We need the fixed end stop for the swing of a welding robot. It sits on the stationary base and is hit by a pin under the turning part.

Take the seat's floor as zero height. The seat is 68.6 mm wide between two walls 8 mm high, which can take side load. It has two M8 threads, 22 mm either side of its middle, on a straight line that passes 102 mm from the swing axis. It is usable from 89 mm radius outward. The pin's rubber ring is 22 mm across, runs at 102 mm radius and spans heights 29.5 to 45.5 mm. The turning part's underside is at 46 mm.

Contact must come at 171 degrees either way from the position opposite the stop. The drive can push with 5.4 kN. In a harder crash this part should give way before the pin or the aluminium base, and be replaceable from above. 200 a year, in a dusty cell.

The stop must carry 5.4 kN, yet be the first thing to bend. Soft S235 plate folds without cracking, so I cut a T shape from 25 mm plate by laser, drill the foot and zinc plate it.

Contact at 171° puts the pin 102 × sin 9° = 16 mm from the middle. Less the ring's 11 mm radius, that leaves a half width of 5, so the finger is 10 mm thick. It is 40 mm high, which overlaps the ring by 10.5 mm and clears the turning part by 6.

Above the 3 mm root radii the lever is about 22 mm, so the moment is 119 Nm. The surface starts to yield at 94 Nm, but the full 25 × 10 section holds 141 Nm at 225 MPa. It folds from about 6.4 kN.

The 68 mm foot passes the side load to the seat's walls; two M8 screws through its 10 mm thickness hold it down.

The part in CadQuery (millimetres):

```python
"""Swing stop. The seat's floor is y = 0 and y points up; x runs across the seat, and z outward from 89.5 mm off the swing axis."""

import cadquery as cq

CLEAR = {3: 3.4, 4: 4.5, 5: 5.5, 6: 6.6, 8: 9, 10: 11, 16: 17.5}
STOP_WIDTH = 25
STOP_FINGER = 10
STOP_HEIGHT = 40
STOP_FOOT = 68
STOP_FOOT_T = 10
STOP_SCREWS = (-22, 22)

foot = (
    cq.Workplane("XY")
    .rect(STOP_FOOT, STOP_FOOT_T)
    .extrude(STOP_WIDTH)
    .translate((0, STOP_FOOT_T / 2, 0))
)
finger = (
    cq.Workplane("XY")
    .rect(STOP_FINGER, STOP_HEIGHT)
    .extrude(STOP_WIDTH)
    .translate((0, STOP_HEIGHT / 2, 0))
)
inner_corners = cq.selectors.BoxSelector(
    (-STOP_FINGER / 2 - 1, STOP_FOOT_T - 1, 0),
    (STOP_FINGER / 2 + 1, STOP_FOOT_T + 1, STOP_WIDTH),
)

result = (
    foot.union(finger)
    .edges("|Z").edges(inner_corners).fillet(3)
    .edges("|Z and >Y").fillet(2)
    .edges("|Z and (<X or >X)").fillet(1)
)

result = (
    result.copyWorkplane(cq.Workplane("ZX", origin=(0, STOP_FOOT_T, STOP_WIDTH / 2)))
    .pushPoints([(0, x) for x in STOP_SCREWS])
    .hole(CLEAR[8], STOP_FOOT_T)
)
```
